Inside a mower's plastic blade coupler, this core ties the plastic to the motor's shaft; measure from its open rear end. The shaft enters 21 mm and must stop there, with a knurl 7.6 mm over its crests for the first 17 mm and a plain 7.45 mm end, and the plastic is moulded round the core, 29.5 mm long, 16.3 mm across at the rear and 19.2 mm at the front. It passes 1 N m and a 100 N forward pull, takes 1,200 N sideways at 19 mm when the blade hits a stone, and later supports the shaft against a press from the coupler's front face; 20,000 a year.

Plastic pressed straight onto a shaft relaxes and lets go, so a metal core takes the fit. Brass C360 turns quickly from bar, and is soft enough for the shaft's knurl to bite.

The bore is reamed to 7.5 mm, 0.1 mm under the crests, while the shaft's plain end slides in first and keeps the press straight. The drill's cone at the bottom stops the tip at 21 mm, which sets the coupler's position without a gauge.

Outside, the body is 12 mm across, with 2.25 mm of wall round the bore. It is knurled against turning in the plastic. A collar of 15.5 mm, with 45 degree flanks, holds the pull: 100 N on its 76 mm² is only 1.3 MPa. A 3.8 mm nose runs on to 29.5 mm, flush with the coupler's face, so that the press's force goes through brass.

The model, in build123d:

```python
"""Coupler insert. Knurled outside; reamed for the shaft's knurled end."""

import math
from build123d import *

LEAD_IN = 0.4  # on the diameter: the bore's mouth has a chamfer of half this
STUB_D = 7.5
COUPLER_L = 29.5
NOSE_D = 3.8
NOSE_EDGE = 0.4
INSERT_D, INSERT_L, INSERT_EDGE = 12, 26.5, 1
INSERT_COLLAR_D, INSERT_COLLAR_FROM, INSERT_COLLAR_TO = 15.5, 9.5, 13
INSERT_BORE_L, INSERT_DRILL_D, INSERT_DRILL_L = 20.2, 7.3, 20.8  # the shaft's tip stops in the drill's cone


def tan(degrees):
    return math.tan(math.radians(degrees))


def corners(sketch, *points):
    """The sketch's vertices nearest to these points."""
    return [sketch.vertices().sort_by_distance((*p, 0))[0] for p in points]


def section(points, radii=None):
    """A half section (radius, z) to revolve about z; radii rounds the corners of those numbers."""
    with BuildSketch() as half:
        Polygon(*points, align=None)
        for k, radius in (radii or {}).items():
            fillet(corners(half, points[k]), radius)
    return Plane.XZ * half.sketch


def drilled(diameter, depth, point):
    """A blind hole from z = 0 toward +z, which ends in the drill's point."""
    with BuildPart() as hole:
        revolve(section([(0, 0), (diameter / 2, 0), (diameter / 2, depth), (0, depth + diameter / 2 / tan(point / 2))]), Axis.Z)
    return hole.part


def insert_outline():
    """The insert's outside (radius, z), from its open end to its nose."""
    body, collar, nose = INSERT_D / 2, INSERT_COLLAR_D / 2, NOSE_D / 2
    return [(body, 0), (body, INSERT_COLLAR_FROM - (collar - body)), (collar, INSERT_COLLAR_FROM), (collar, INSERT_COLLAR_TO), (body, INSERT_COLLAR_TO + collar - body),
            (body, INSERT_L - INSERT_EDGE), (body - INSERT_EDGE, INSERT_L), (nose, INSERT_L), (nose, COUPLER_L - NOSE_EDGE), (nose - NOSE_EDGE, COUPLER_L)]


bore = STUB_D / 2
with BuildPart() as insert:
    revolve(section([*insert_outline(), (0, COUPLER_L), (0, INSERT_BORE_L), (bore, INSERT_BORE_L), (bore, LEAD_IN / 2), (bore + LEAD_IN / 2, 0)]), Axis.Z)
    add(drilled(INSERT_DRILL_D, INSERT_DRILL_L, 118), mode=Mode.SUBTRACT)

result = insert.part
```
